A robot's welded mast stands on a flat deck, on two rails that lie across it. Design the rail; 200 are needed a year. Datum: middle of the rail on the deck's surface, x along the rail, z up.

- Two M8 × 60 cap screws hold it down at x ±165, with heads 13 mm across. They are driven from above, and at least 54 mm of each screw must lie below the deck's surface, so that it holds 12 mm of thread.
- Two 25 mm square steel tubes are welded to its side at x ±52.5, between z 0 and 25.
- A push on the mast puts up to 300 N on each screw, up or down.
- The deck ends at x ±220.
- It is coated together with the mast, after welding. Dry indoor air.

The tubes that are welded on are 25 mm square, so I use the same section here, 25 × 25 × 2 mm in S235. The faces then line up for welding, and the saw only has to cut 370 mm lengths.

Each screw pulls 112.5 mm outside the nearest tube. That gives 300 × 112.5 = 33,750 N mm; over a section modulus of about 1,230 mm³ it is 27 MPa, against a yield of 235.

A screw that clamped both walls would squash the tube and lose its preload. So the upper wall has a 14 mm hole, through which the 13 mm head drops, and the lower wall a 9 mm hole. The head bears on the lower wall, 2 mm above the deck, which leaves 58 mm of screw below the deck's surface. The ends stay open and lie 20 mm outside the screws.

The model, in build123d:

```python
"""Cross rail. The deck bolts drop through the upper wall and clamp the lower one.

Here z runs along the rail and y points up; the origin is the middle of the tube, 12.5 above the deck's surface.
"""

from build123d import *

CLEAR = {2: 2.4, 2.5: 2.9, 3: 3.4, 4: 4.5, 5: 5.5, 6: 6.6, 8: 9, 10: 11}
POST_X = 165
TUBE = 25
TUBE_WALL = 2
RAIL_HALF = 185


def rod(d, start, along, length):
    return Solid.make_cylinder(d / 2, length, Plane(origin=start, z_dir=along))


BOLT_WAY = 14


def square_tube(z0, z1):
    with BuildPart() as tube:
        with BuildSketch(Plane.XY.offset(z0)):
            RectangleRounded(TUBE, TUBE, 3)
            RectangleRounded(TUBE - 2 * TUBE_WALL, TUBE - 2 * TUBE_WALL, 1, mode=Mode.SUBTRACT)
        extrude(amount=z1 - z0)
    return tube.part


with BuildPart() as rail:
    add(square_tube(-RAIL_HALF, RAIL_HALF))
    add([rod(CLEAR[8], (0, -TUBE, s * POST_X), (0, 1, 0), 2 * TUBE) for s in (-1, 1)], mode=Mode.SUBTRACT)
    add([rod(BOLT_WAY, (0, 0, s * POST_X), (0, 1, 0), TUBE) for s in (-1, 1)], mode=Mode.SUBTRACT)

result = rail.part
```
